Tooling of up to 5 kg bolts to this turning plate, whose load face lies 30.5 mm above the unit's base. The tooling needs eight M3 threads on a 25 mm circle, a 17 H9 recess 3 mm deep, a 33 h9 rim and a slot for a 2 mm pin. Below, a bearing's inner ring (17 mm bore, 18.7 mm outside) has its top at z 23, and a steel flange inside it ends at z 21. The flange has six M2.5 threads on an 11.5 mm circle, for cap screws with heads 4.5 mm across and 2.5 high, and a 2 mm dowel, 6.3 mm off the axis and midway between two of the threads, that rises to z 23.3. A fixed ring with a 21.6 mm opening reaches z 24.5. Loads: 30 N sideways, 50 N axial, tilt 1 N m, torque 0.46 N m. The angle must be readable every 5°, and a 3 mm tube passes through. 5,000 yearly.

Nearly every face is round and shares one axis, so it is turned from 6061-T6, which holds M3 threads well, and anodised.

The spigot, 16.98 mm, centres in the bearing and ends at z 21.3, 0.3 mm above the flange. A shoulder of 18.4 mm lands on the inner ring alone. The six screws therefore clamp that ring between table and flange.

The screw heads must stay below the tooling's recess. A well of 16.5 mm goes 6 mm below the load face, so the heads end 0.5 mm under the recess floor. The dowel slips into a blind 2.1 mm hole.

The rim is 5.5 mm thick and runs 0.5 mm above the fixed ring. The M3 threads go right through it, so a tooling screw must not reach more than 5.5 mm below the load face: at 6 mm it rubs on the fixed ring.

The scale has 72 half-round grooves 0.5 mm wide in the rim; every 45° one is longer. A 4 mm hole passes the tube.

The model, in CadQuery:

```python
"""Table. Heights are those above the unit's base."""

from math import cos, radians, sin
import cadquery as cq

EDGE = 0.3  # broken edges and lead-ins
MOUTH = 0.2  # chamfer at a tapped hole, the dowel's hole or the slot
SLOT_L, SLOT_W, SLOT_DEPTH = 3, 2, 2  # for a 2 mm locating pin
UPPER_D = 17
UPPER_B = 4
UPPER_Z = 19
SHOULDER_D = 18.4
THROUGH_D = 4
HEAD_Z = 21
PIN_R = 6.3
PIN_ANGLE = 15
PIN_SLIP_D = 2.1
PIN_SLIP_DEPTH = 2.3
TABLE_D, TABLE_T, TABLE_TOP = 33, 5.5, 30.5
TABLE_Z = TABLE_TOP - TABLE_T
TABLE_EDGE = 0.4
RECESS_D, RECESS_DEPTH = 17, 3
WELL_D, WELL_DEPTH = 16.5, 6
LOAD_HOLES, LOAD_CIRCLE, LOAD_THREAD = 8, 25, 3
TABLE_SLOT_ANGLE = -180 / LOAD_HOLES
TABLE_SCREWS, TABLE_SCREW_CIRCLE, TABLE_SCREW_ANGLE = 6, 11.5, 45
TABLE_SCREW_HOLE = 2.9
HUB_D, HUB_Z, SPIGOT_D = 20.8, 23.5, UPPER_D - 0.02
SPIGOT_GAP = 0.3  # the spigot ends 0.08 to 0.4 short of the flange, so the table screws always clamp the bearing's inner ring
SPIGOT_Z = HEAD_Z + SPIGOT_GAP
TICKS, TICK_L, LONG_TICKS, LONG_TICK_L = 72, 2.2, 8, 3.2
TICK_D = 0.5


def pin_axis(z):
    return (PIN_R * cos(radians(PIN_ANGLE)), PIN_R * sin(radians(PIN_ANGLE)), z)


r, recess, well, hole = TABLE_D / 2, RECESS_D / 2, WELL_D / 2, THROUGH_D / 2
hub, shoulder, spigot, bearing_top, floor = HUB_D / 2, SHOULDER_D / 2, SPIGOT_D / 2, UPPER_Z + UPPER_B, TABLE_TOP - WELL_DEPTH
table = (
    cq.Workplane("XZ")
    .polyline([(hole, SPIGOT_Z), (spigot - EDGE, SPIGOT_Z), (spigot, SPIGOT_Z + EDGE), (spigot, bearing_top), (shoulder, bearing_top),
               (shoulder, HUB_Z), (hub, HUB_Z), (hub, TABLE_Z), (r - EDGE, TABLE_Z), (r, TABLE_Z + EDGE),
               (r, TABLE_TOP - TABLE_EDGE), (r - TABLE_EDGE, TABLE_TOP), (recess + TABLE_EDGE, TABLE_TOP),
               (recess, TABLE_TOP - TABLE_EDGE), (recess, TABLE_TOP - RECESS_DEPTH), (well, TABLE_TOP - RECESS_DEPTH),
               (well, floor), (hole, floor)])
    .close()
    .revolve(360, (0, 0, 0), (0, 1, 0))
)

# Locating slot
slot_x = LOAD_CIRCLE / 2 * cos(radians(TABLE_SLOT_ANGLE))
slot_y = LOAD_CIRCLE / 2 * sin(radians(TABLE_SLOT_ANGLE))
slot_mouth = cq.selectors.BoxSelector(
    (slot_x - SLOT_L / 2, slot_y - SLOT_L / 2, TABLE_TOP - 0.1),
    (slot_x + SLOT_L / 2, slot_y + SLOT_L / 2, TABLE_TOP + 0.1),
)
top = cq.Workplane("XY", origin=(0, 0, TABLE_TOP))
table = (
    table.copyWorkplane(top)
    .polarArray(LOAD_CIRCLE / 2, TABLE_SLOT_ANGLE, 360, 1)
    .slot2D(SLOT_L, SLOT_W)
    .cutBlind(-SLOT_DEPTH)
    .edges(slot_mouth)
    .chamfer(MOUTH)
)

# Load holes and table screws
table = (
    table.copyWorkplane(top)
    .polarArray(LOAD_CIRCLE / 2, 0, 360, LOAD_HOLES)
    .cskHole(LOAD_THREAD, LOAD_THREAD + 2 * MOUTH, 90)
    .copyWorkplane(cq.Workplane("XY", origin=(0, 0, floor)))
    .polarArray(TABLE_SCREW_CIRCLE / 2, TABLE_SCREW_ANGLE, 360, TABLE_SCREWS)
    .hole(TABLE_SCREW_HOLE)
)

# drive pin
table = (
    table.copyWorkplane(cq.Workplane(cq.Plane(pin_axis(SPIGOT_Z), (1, 0, 0), (0, 0, -1))))
    .pushPoints([(0, 0)])
    .cskHole(PIN_SLIP_D, PIN_SLIP_D + 2 * MOUTH, 90, depth=PIN_SLIP_DEPTH)
)

# The scale
for count, length in ((TICKS, TICK_L), (LONG_TICKS, LONG_TICK_L)):
    ticks = (
        cq.Workplane("XY", origin=(0, 0, TABLE_Z))
        .polarArray(r, 0, 360, count)
        .circle(TICK_D / 2)
        .extrude(length)
    )
    table = table.cut(ticks)

result = table
```
